Sheets of this shape make up the wound core of a three-phase outer-rotor motor, 20 mm high.

- Outside: magnets on a 97 mm bore, 42 poles, up to 4,050 rpm. Keep an air gap of 0.5 mm.
- Inside: a carrier 69.94 mm across, to which the core is bonded. It has one keyway, which narrows from 3.4 x 1.2 mm to 2.6 x 0.8 mm, to set the core's angle: the middle of a slot must lie in line with it.
- Winding: 36 coils, one on each tooth. Each has seven turns in a single layer, of wire 1.29 mm over its enamel, at 1.3 mm pitch.
- A flyer lays the wire from outside, and needs 2.2 mm of opening after the core's insulating coat.
- The flux reverses at up to 1,418 Hz.
- The thinnest steel in stock is 0.35 mm.
- Quantity: 1.71 million a year.

At 1,418 Hz eddy currents matter, so I take the thinnest sheet available, 0.35 mm M270-35A; 57 sheets make 19.95 mm. A progressive die suits 1.71 million a year.

The outside is 96 mm, which leaves the 0.5 mm air gap. The bore is 70 mm, with 0.03 mm a side for the bond, and one tab, 2.4 mm wide and 0.7 mm high, fits the keyway's narrow end.

Teeth are 3.4 mm wide. Each sends half its flux either way round the core, 1.7 mm worth of steel, so 2 mm behind the slots is enough. Slots run from 37 to 47 mm radius: 10 mm of depth for 7 x 1.3 = 9.1 mm of winding.

The tooth tips widen to 5.8 mm to gather flux from the magnets. The openings between them are at least 2.4 mm in bare steel, so that the coat still leaves the flyer its 2.2 mm. Slot corners have 0.3 mm radii.

The model, in build123d:

```python
"""Lamination."""

import math
from build123d import *

MOTOR_R = 52
STATOR_R, STATOR_BORE_R, SLOT_ROOT_R = 48, 35, 37  # bore and slots
SLOTS = 36
SHEET = 0.35
TOOTH_W, SHOE_W, SHOE_X, SLOT_CORNER = 3.4, 5.8, 47, 0.3  # coated, a slot is 9.8 deep and opens 2.2 for the flyer's wire
KEY_W, KEY_H = 2.4, 0.7  # tab that clocks the stack


def polar(radius, angle):
    return radius * math.cos(math.radians(angle)), radius * math.sin(math.radians(angle))


def stator_slot():
    """One slot, between the teeth at 0 and at one pitch."""
    pitch = 360 / SLOTS
    with BuildSketch() as slot:
        Polygon((0, 0), (MOTOR_R, 0), polar(MOTOR_R, pitch), align=None)
        Circle(SLOT_ROOT_R, mode=Mode.SUBTRACT)
        with PolarLocations(0, 2, angular_range=2 * pitch):
            Rectangle(MOTOR_R, TOOTH_W, align=(Align.MIN, Align.CENTER), mode=Mode.SUBTRACT)
        with PolarLocations(SHOE_X, 2, angular_range=2 * pitch):
            Rectangle(MOTOR_R, SHOE_W, align=(Align.MIN, Align.CENTER), mode=Mode.SUBTRACT)
        fillet(slot.vertices().sort_by_distance((0, 0, 0))[:4], SLOT_CORNER)
    return slot.sketch


def lamination_bore():
    with BuildSketch() as bore:
        Circle(STATOR_BORE_R)
        with PolarLocations(STATOR_BORE_R, 1, start_angle=45):
            RectangleRounded(2 * KEY_H, KEY_W, 0.3, mode=Mode.SUBTRACT)
    return bore.sketch


slot, bore = stator_slot(), lamination_bore()
with BuildPart() as lamination:
    with BuildSketch():
        Circle(STATOR_R)
        with PolarLocations(0, SLOTS):
            add(slot, mode=Mode.SUBTRACT)
        add(bore, mode=Mode.SUBTRACT)
    extrude(amount=SHEET)

result = lamination.part
```
